This is the foot and oil manifold of a 20 t hand-pumped jack. Datum: ground under the ram's axis; x to the pump, y to the rear, z up, in mm.

- Cylinder, 56 bore: foot at z 16, sealed spigot 66 × 9, then M70 × 1.5 up to z 40.
- Pump barrel: M18 × 1.5 at x 79. It clamps a valve stack, 16 across, from z 13 to 29.5; oil enters at z 17 and leaves below.
- Reservoir shell, 106 outside and 102 inside, on a packing at z 29.5.
- Link pin, 8 thick, along x through (79, 27, 18); the links are 9 apart.
- Valves to house: 5 mm delivery ball; 6 mm release ball with M10 × 1 screw, at the front; 3 mm overload ball with M12 × 1 screw, from delivery to reservoir.
- Load 196 kN, oil 80 MPa; ground pressure 12 MPa at most; lowering 0.15 m/s at most.
- Outdoor use; 50,000 a year.

So many seats and passages in one piece call for a casting, and the floor bends under 196 kN, so I use ductile iron, sand cast with 2 degrees of draft, but only 1.2 on the link lug's sides and 1.5 on the side pad's face. A 120 × 160 mm plate brings the ground pressure to about 10 MPa. Four ribs tie it to a 118 mm collar, which also carries the shell's seat.

Oil under the cylinder's foot, out to its seal, lifts it with 79.6 × 958 = 76 kN; the M70 thread takes this over 12.5 mm.

All passages are straight drillings. Delivery at z 6 and suction at z 17 start from the pump's end and are closed with M8 and M6 screws. The M8 thread alone would leak at 80 MPa, so its screw presses a 6 mm ball onto the cone that the 6.8 mm drill leaves 13.8 mm in; the ball makes the seal. The drill's point leaves the cone seat for the delivery ball. A 1.2 mm throttle ahead of the release ball limits the lowering speed. Release and overload bores tilt 15 degrees, so their mouths face slightly upward. The link lug is just under 8 mm thick at its pin, which leaves the links free.

The model, in FreeCAD:

```python
"""Base."""

from math import asin, cos, radians, sin, sqrt, tan

import FreeCAD as App
import Part
from FreeCAD import Vector

FINE = 1.5  # pitch of the cylinder's and the barrel's tube threads
RELIEF = 2.5  # length of their reliefs
STOCK, DRAFT = 2, 2  # on the castings: machining stock, degrees of draft
PLATE_W, PLATE_L, PLATE_T, PLATE_R = 120, 160, 6.5, 11
COLLAR_D, COLLAR_H = 118, 31.5
BLEND = 3
RIB_ANGLE, RIB_SLOPE, RIB_R, RIB_Z = 55, 23, 3, 17
ARCH_R, ARCH_Z, PAD_X = 11, 19, -61  # release boss and side pad
PUMP_X, BOSS_W, BOSS_H, BOSS_END, BOSS_R = 79, 31, 41, 95.5, 6
LUG_T, LUG_R = 8, 10
HUB_D, HUB_H, SUMP_Z, FLOOR_Z = 86, 40, 33.5, 16  # cylinder socket and reservoir floor
SEAT_Z, SEAT_W = 29.5, 4  # groove for the shell and its packing
PASSAGE, RISER = 5, 4  # cross drillings and upright ones
DELIVERY_Z, SUCTION_Z, SUMP_R, PICKUP_R = 6, 17, 47, 25
SUCTION_M, DELIVERY_M = 6, 8  # set screws, one diameter long, that shut the cross drillings
PLUG_THREAD = {SUCTION_M: 12, DELIVERY_M: 11}
PLUG_DRILL = 6.8
PLUG_SEAT = 13.8
BALL_D, BALL_SEAT, BALL_POCKET = 5, 3, 6.4
BALL_LIFT, BALL_COVER = 1.3, 0.7  # an edge this far from a ball's centre ends its lift
PORT_D, PORT_Z, PORT_LEAD = 16, 13, 0.4
INSERT_H = 14.5
WASHER_T = 1
BALL_UP = sqrt(BALL_D**2 - BALL_SEAT**2) / 2
POCKET_DEPTH = sqrt(BALL_D**2 / 4 - BALL_COVER**2) + BALL_LIFT + BALL_UP
INSERT_Z = PORT_Z + WASHER_T
RELEASE_Y = -68
RELEASE_Z = 19.5
RELEASE_TILT = 15
STEM_D = 11
RELEASE_M = 10
RELEASE_PITCH = 1
GLAND_DEPTH, RELEASE_THREAD, RELEASE_SEAT = 12, 22.5, 30
THROTTLE_D, THROTTLE_Z = 1.2, 13  # lets the rated load sink at 0.13 m/s at most
CHAMBER_D = 7
OVERLOAD_X, OVERLOAD_SEAT, OVERLOAD_FACE, OVERLOAD_R, SPILL_ANGLE = 46, 6.5, 52, 10, 17
OVERLOAD_HOLE = 1.6
OVERLOAD_BALL = 3
SPRING_L = 23
POPPET_T = 2
POPPET_NOSE = 1.5
DIMPLE = 1.6
ADJUSTER_M = 12
ADJUSTER_PITCH = 1
ADJUSTER_BORE = 13
ADJUSTER_GLAND = 10.5
OVERLOAD_BALL_AT = OVERLOAD_SEAT + sqrt(OVERLOAD_BALL**2 - OVERLOAD_HOLE**2) / 2
SPRING_AT = OVERLOAD_BALL_AT + OVERLOAD_BALL / sqrt(2) - DIMPLE + POPPET_NOSE + POPPET_T
ADJUSTER_AT = SPRING_AT + SPRING_L
SHELL_D = 106
SHELL_T = 2
SEAT_D = SHELL_D - 2 * SHELL_T - 0.8
BORE = 56
FOOT_M = 70
SPIGOT_D = 66
SPIGOT_H = 9
BARREL_M = 18
BARREL_Z = INSERT_Z + INSERT_H + WASHER_T
SOCKET_TILT = 3.5
PIN_Z = 85.5
ARM_Y, ARM_Z = 21, 1
LINK_L = 70
LINK_LEAN = 5
PIN_HOLE = 8.2
X, Y, Z = Vector(1, 0, 0), Vector(0, 1, 0), Vector(0, 0, 1)
UPRIGHT = App.Rotation()
FRONT = App.Rotation(X, 90)  # stands a profile up in the xz plane, facing -y
SIDE = App.Rotation(Vector(1, 1, 1), 120)  # stands a profile up in the yz plane, facing +x
SOCKET_AT = App.Placement(Vector(PUMP_X, 0, PIN_Z), App.Rotation(X, SOCKET_TILT))
UPPER_PIN = SOCKET_AT.multVec(Vector(0, ARM_Y, ARM_Z))
LOWER_PIN = UPPER_PIN + Vector(0, sin(radians(LINK_LEAN)), -cos(radians(LINK_LEAN))) * LINK_L
POINT = tan(radians(31))  # slope of a 118 degree drill point
RELEASE = App.Placement(Vector(0, RELEASE_Y, RELEASE_Z), App.Rotation(X, 90 - RELEASE_TILT))
OVERLOAD = App.Placement(Vector(OVERLOAD_X, 0, DELIVERY_Z), App.Rotation(X, RELEASE_TILT - 90))
OVERLOAD_MOUTH = OVERLOAD * App.Placement(Vector(0, 0, OVERLOAD_FACE), UPRIGHT)
DELIVERY_X = BORE / 2 - BALL_COVER
PICKUP_AT = (-RELEASE_Y - PICKUP_R) / cos(radians(RELEASE_TILT))


def placed(shape, place):
    """A copy of the shape, moved by the placement."""
    shape = shape.copy()
    shape.Placement = place * shape.Placement
    return shape


def turned(*points):
    """Solid turned about z, from the (radius, z) points of its half section."""
    corners = [Vector(r, 0, z) for r, z in points]
    return Part.Face(Part.makePolygon(corners + corners[:1])).revolve(Vector(0, 0, 0), Z, 360)


def drilled(d, depth):
    """A drilled hole down from z = 0, with its point."""
    return turned((0, 2), (d / 2, 2), (d / 2, -depth), (0, -depth - POINT * d / 2))


def seat_depth(edge, d, seat):
    """Depth to which a drill d goes for its point to leave a seat at the depth edge."""
    return edge - POINT * (d - seat) / 2


def outline(*runs):
    """Closed wire of runs: a line to one (x, y) point, or an arc through one to another."""
    edges = []
    start = Vector(*runs[-1][-1])
    for run in runs:
        points = [start] + [Vector(*point) for point in run]
        curve = Part.LineSegment(*points) if len(run) == 1 else Part.Arc(*points)
        edges.append(curve.toShape())
        start = points[-1]
    return Part.Wire(edges)


def tapered(plan, height, draft):
    """Solid up from the parting plane on the outline plan(inset), with draft degrees of draft."""
    bottom = plan(0)
    bottom.translate(Vector(0, 0, -STOCK))
    top = plan(height * tan(radians(draft)))
    top.translate(Vector(0, 0, height - STOCK))
    return Part.makeLoft([bottom, top], True, True)


def top_edges(shape):
    return max(shape.Faces, key=lambda face: face.CenterOfMass.z).Edges


def arch(radius, lean, drop):
    """A round top on two legs that spread by lean degrees and end at y = -drop."""
    a = radians(lean)
    x, y = radius * cos(a), radius * sin(a)
    foot = x + (y + drop) * tan(a)
    return Part.Face(outline([(0, radius), (-x, y)], [(-foot, -drop)], [(foot, -drop)], [(x, y)]))


def joined(body, part, z, radius):
    """Both in one, with a fillet where they meet above z."""
    old = Part.makeCompound(body.Edges + part.Edges)

    def is_joint(edge):
        middle = edge.valueAt(edge.getParameterByLength(edge.Length / 2))
        return middle.z > z and old.distToShape(Part.Vertex(middle))[0] > 0.001

    both = body.fuse(part).removeSplitter()
    return both.makeFillet(radius, [edge for edge in both.Edges if is_joint(edge)])


def room_below(face):
    """The room under the xy plane of the placement face."""
    return placed(Part.makeBox(200, 200, 100, Vector(-100, -100, -100)), face)


def arched_boss(face):
    """A boss that stands out of the collar toward -y and ends at the plane face."""
    boss = arch(ARCH_R, DRAFT, ARCH_Z + STOCK).extrude(Vector(0, 0, 30))
    boss = placed(boss, App.Placement(Vector(0, -50, ARCH_Z), FRONT)).common(room_below(face))
    end = min(boss.Faces, key=lambda f: f.CenterOfMass.y)
    return boss.makeFillet(1.2, sorted(end.Edges, key=lambda e: e.CenterOfMass.z)[1:])


def overload_boss():
    """Stands out of the collar behind the pump"""
    boss = arch(OVERLOAD_R, DRAFT, ARCH_Z + STOCK).extrude(Vector(0, 0, -OVERLOAD_FACE))
    boss = placed(boss, App.Placement(Vector(OVERLOAD_X, BOSS_W / 4, ARCH_Z), FRONT))
    return boss.common(room_below(OVERLOAD_MOUTH))


def rib():
    slope = App.Placement(Vector(COLLAR_D / 2, 0, RIB_Z), App.Rotation(Y, RIB_SLOPE) * SIDE)
    room = Part.makeBox(40, 30, COLLAR_H, Vector(COLLAR_D / 2 - 7, -15, -STOCK))
    bar = arch(RIB_R, 12, COLLAR_H).extrude(Vector(0, 0, 80))
    return placed(bar, slope * App.Placement(Vector(0, 0, -40), UPRIGHT)).common(room)


def plate_plan(inset):
    x, y, r = PLATE_W / 2 - inset, PLATE_L / 2 - inset, PLATE_R - inset
    m = r * (1 - sqrt(0.5))
    return outline(
        [(x, y - r)], [(x - m, y - m), (x - r, y)],
        [(r - x, y)], [(m - x, y - m), (-x, y - r)],
        [(-x, r - y)], [(m - x, m - y), (r - x, -y)],
        [(x - r, -y)], [(x - m, m - y), (x, r - y)],
    )


def collar_plan(inset):
    """Collar, and the bridge to the pump"""
    corner = 4
    x, y = PUMP_X - inset, BOSS_W / 2 - inset
    radius, r = COLLAR_D / 2 - inset, corner + inset
    reach = COLLAR_D / 2 + corner
    cy = BOSS_W / 2 + corner
    cx = sqrt(reach**2 - cy**2)
    half = radians(45) + asin(cy / reach) / 2
    mx, my = cx - r * cos(half), cy - r * sin(half)
    tx, ty = cx * radius / reach, cy * radius / reach
    return outline(
        [(x, y)], [(cx, y)], [(mx, my), (tx, ty)],
        [(-radius, 0), (tx, -ty)],
        [(mx, -my), (cx, -y)], [(x, -y)],
    )


def pump_plan(inset):
    """Pump boss"""
    x, y, r = BOSS_END - inset, BOSS_W / 2 - inset, 11 - inset
    m = r * (1 - sqrt(0.5))
    return outline(
        [(x, y - r)], [(x - m, y - m), (x - r, y)],
        [(PUMP_X, y)], [(PUMP_X - y, 0), (PUMP_X, -y)],
        [(x - r, -y)], [(x - m, m - y), (x, r - y)],
    )


def base_casting():
    """The base as cast, with stock on its underside and on the tops of hub and pump boss."""
    plate = tapered(plate_plan, PLATE_T + STOCK, 3)
    plate = plate.makeFillet(2, top_edges(plate))

    a = radians(DRAFT)
    back = 12 - LOWER_PIN.y
    x, y = LUG_R * cos(a), LUG_R * sin(a)
    lug_side = outline(
        [(back, -COLLAR_H)], [(x + (y + COLLAR_H) * tan(a), -COLLAR_H)], [(x, y)],
        [(LUG_R * sqrt(0.5), LUG_R * sqrt(0.5)), (0, LUG_R)], [(back, LUG_R)],
    )
    foot = (LUG_T + 0.5) / 2
    head = foot - BOSS_H / tan(radians(88.8))
    lug = placed(
        Part.Face(lug_side).extrude(Vector(0, 0, 2 * LUG_T)),
        App.Placement(Vector(PUMP_X - LUG_T, LOWER_PIN.y, LOWER_PIN.z), SIDE),
    )
    section = Part.makePolygon([
        Vector(PUMP_X + dx, 0, dz - STOCK)
        for dx, dz in ((-foot, 0), (foot, 0), (head, BOSS_H), (-head, BOSS_H), (-foot, 0))
    ])
    lug = lug.common(Part.Face(section).extrude(Vector(0, PLATE_L, 0)))

    base = tapered(collar_plan, COLLAR_H + STOCK, DRAFT)
    base = base.makeFillet(1.5, sorted(top_edges(base), key=lambda e: e.CenterOfMass.x)[:-1])

    pump_boss = tapered(pump_plan, BOSS_H + 2 * STOCK, DRAFT)
    base = joined(base, pump_boss, COLLAR_H - 1, 2)
    base = base.makeFillet(BOSS_R, top_edges(base))

    base = joined(base, arched_boss(RELEASE), 3, 2)
    for angle in (RIB_ANGLE, 180 - RIB_ANGLE, -RIB_ANGLE, RIB_ANGLE - 180):
        base = joined(base, rib().rotated(Vector(0, 0, 0), Z, angle), 3, BLEND)
    base = joined(base, plate, 0.01 - STOCK, BLEND)

    pad = arched_boss(App.Placement(Vector(0, PAD_X, 0), App.Rotation(X, 90 - 1.5)))
    base = base.fuse(pad.rotated(Vector(0, 0, 0), Z, -90)).removeSplitter()
    base = base.fuse(lug).removeSplitter()
    base = base.fuse(overload_boss()).removeSplitter()

    # reservoir floor and hub
    top, slope = HUB_H + STOCK, tan(radians(2 * DRAFT))
    hub = turned(
        (0, SEAT_Z), (SEAT_D / 2 + 1.5, SEAT_Z), (SEAT_D / 2 + 1, SUMP_Z), (HUB_D / 2, SUMP_Z),
        (HUB_D / 2 - slope * (top - SUMP_Z), top), (0, top),
    )
    corner = Part.Vertex(Vector(0, HUB_D / 2, SUMP_Z))
    hub = hub.makeFillet(1.5, [e for e in hub.Edges if e.distToShape(corner)[0] < 0.001])
    return base.fuse(hub).removeSplitter()


TOP_HOLES = {
    "suction riser": (App.Placement(Vector(SUMP_R, 0, SUMP_Z), UPRIGHT), RISER, SUMP_Z - SUCTION_Z),
    "return riser": (App.Placement(Vector(0, -SUMP_R, SUMP_Z), UPRIGHT), RISER,
                     SUMP_Z - RELEASE_Z + (-RELEASE_Y - SUMP_R) * tan(radians(RELEASE_TILT))),
    "overload riser": (App.Placement(Vector(0, 0, 0), App.Rotation(Z, SPILL_ANGLE))
                       * App.Placement(Vector(SUMP_R, 0, SUMP_Z), UPRIGHT), RISER,
                       SUMP_Z - DELIVERY_Z - ADJUSTER_M / 2),
    "release pick-up": (App.Placement(Vector(0, -PICKUP_R, FLOOR_Z), UPRIGHT), RISER,
                        seat_depth(FLOOR_Z - THROTTLE_Z, RISER, THROTTLE_D)),
    "pump outlet": (App.Placement(Vector(PUMP_X - 1, 0, PORT_Z), UPRIGHT), RISER, PORT_Z - DELIVERY_Z),
    "delivery pocket": (App.Placement(Vector(DELIVERY_X, 0, FLOOR_Z), UPRIGHT), BALL_POCKET,
                        seat_depth(POCKET_DEPTH, BALL_POCKET, BALL_SEAT)),
    "delivery seat": (App.Placement(Vector(DELIVERY_X, 0, FLOOR_Z), UPRIGHT), BALL_SEAT,
                      FLOOR_Z - DELIVERY_Z),
}
SUCTION = App.Placement(Vector(BOSS_END, 0, SUCTION_Z), App.Rotation(Y, 90))
DELIVERY = App.Placement(Vector(BOSS_END, 0, DELIVERY_Z), App.Rotation(Y, 90))
PLUG_HOLES = {
    SUCTION_M: (SUCTION, PASSAGE, BOSS_END - SUMP_R),
    DELIVERY_M: (DELIVERY, PLUG_DRILL, seat_depth(PLUG_SEAT, PLUG_DRILL, PASSAGE)),
}
SIDE_HOLES = {
    "delivery passage": (DELIVERY, PASSAGE, BOSS_END - DELIVERY_X),
    "release chamber": (RELEASE, CHAMBER_D, seat_depth(RELEASE_SEAT, CHAMBER_D, RISER)),
    "release passage": (RELEASE, RISER, PICKUP_AT),
}
FINE_HOLES = {
    "throttle": (App.Placement(Vector(0, -PICKUP_R, THROTTLE_Z), UPRIGHT), THROTTLE_D,
                 THROTTLE_Z - RELEASE_Z + PICKUP_AT * sin(radians(RELEASE_TILT)) - 1),
    "overload seat": (OVERLOAD * App.Placement(Vector(0, 0, OVERLOAD_SEAT), UPRIGHT), OVERLOAD_HOLE,
                      OVERLOAD_SEAT - 1),
}
PORT_THREAD = BARREL_Z - 2.5
PORT_STEP = PORT_THREAD - 2 * FINE
SPRING_ROOM = seat_depth(OVERLOAD_FACE - OVERLOAD_SEAT, ADJUSTER_M - ADJUSTER_PITCH, OVERLOAD_HOLE)
ADJUSTER_TAP = OVERLOAD_FACE - ADJUSTER_AT + 3 * ADJUSTER_PITCH

base = base_casting().cut(
    Part.makeBox(2 * PLATE_L, 2 * PLATE_L, 2 * STOCK, Vector(-PLATE_L, -PLATE_L, -2 * STOCK))
)
top = HUB_H + STOCK
base = base.cut(
    turned((0, FLOOR_Z), (SPIGOT_D / 2, FLOOR_Z), (SPIGOT_D / 2, FLOOR_Z + SPIGOT_H - 1.5),
           (SPIGOT_D / 2 + 0.6, FLOOR_Z + SPIGOT_H), (FOOT_M / 2 + 0.2, FLOOR_Z + SPIGOT_H),
           (FOOT_M / 2 + 0.2, FLOOR_Z + SPIGOT_H + RELIEF), (FOOT_M / 2, FLOOR_Z + SPIGOT_H + RELIEF),
           (FOOT_M / 2, HUB_H), (HUB_D / 2 + 1, HUB_H), (HUB_D / 2 + 1, top), (0, top))
)

# the shell's seat
base = base.cut(
    Part.makeCylinder(SEAT_D / 2 + SEAT_W, 10, Vector(0, 0, SEAT_Z))
    .cut(Part.makeCylinder(SEAT_D / 2, 10, Vector(0, 0, SEAT_Z)))
)

# pump port, with a lead-in for the insert's O-ring
base = base.cut(
    Part.makeBox(BOSS_W + 6, BOSS_W + 6, 2 * STOCK,
                 Vector(PUMP_X - BOSS_W / 2 - 3, -BOSS_W / 2 - 3, BOSS_H))
)
port = turned(
    (0, PORT_Z), (PORT_D / 2, PORT_Z), (PORT_D / 2, PORT_STEP - PORT_LEAD),
    ((BARREL_M - FINE) / 2, PORT_STEP), ((BARREL_M - FINE) / 2, PORT_THREAD),
    (BARREL_M / 2, PORT_THREAD), (BARREL_M / 2, BOSS_H - 1),
    (BARREL_M / 2 + 1, BOSS_H), (BARREL_M / 2 + 1, BOSS_H + 2), (0, BOSS_H + 2),
)
base = base.cut(port.translated(Vector(PUMP_X, 0, 0)))

overload_bore = turned(
    (0, 2), (ADJUSTER_BORE / 2 + 0.6, 2), (ADJUSTER_BORE / 2 + 0.6, 0), (ADJUSTER_BORE / 2, -0.6),
    (ADJUSTER_BORE / 2, -ADJUSTER_GLAND), (ADJUSTER_M / 2, -ADJUSTER_GLAND),
    (ADJUSTER_M / 2, -ADJUSTER_TAP), ((ADJUSTER_M - ADJUSTER_PITCH) / 2, -ADJUSTER_TAP),
    ((ADJUSTER_M - ADJUSTER_PITCH) / 2, -SPRING_ROOM),
    (0, -SPRING_ROOM - POINT * (ADJUSTER_M - ADJUSTER_PITCH) / 2),
)
base = base.cut(placed(overload_bore, OVERLOAD_MOUTH))

release_bore = turned(
    (0, 2), (STEM_D / 2 + 0.6, 2), (STEM_D / 2 + 0.6, 0), (STEM_D / 2, -0.6),
    (STEM_D / 2, -GLAND_DEPTH), (RELEASE_M / 2, -GLAND_DEPTH),
    (RELEASE_M / 2, -RELEASE_THREAD), ((RELEASE_M - RELEASE_PITCH) / 2, -RELEASE_THREAD),
    ((RELEASE_M - RELEASE_PITCH) / 2, -RELEASE_THREAD - 2), (0, -RELEASE_THREAD - 2),
)
base = base.cut(placed(release_bore, RELEASE))

for place, d, depth in (TOP_HOLES | PLUG_HOLES | SIDE_HOLES | FINE_HOLES).values():
    base = base.cut(placed(drilled(d, depth), place))
for size, (place, _, _) in PLUG_HOLES.items():
    thread = turned((0, 2), (size / 2, 2), (size / 2, -PLUG_THREAD[size]), (0, -PLUG_THREAD[size]))
    base = base.cut(placed(thread, place))
base = base.cut(
    Part.makeCylinder(PIN_HOLE / 2, 2 * LUG_T, Vector(PUMP_X - LUG_T, LOWER_PIN.y, LOWER_PIN.z), X)
)

result = base.removeSplitter()
Part.show(result)
```
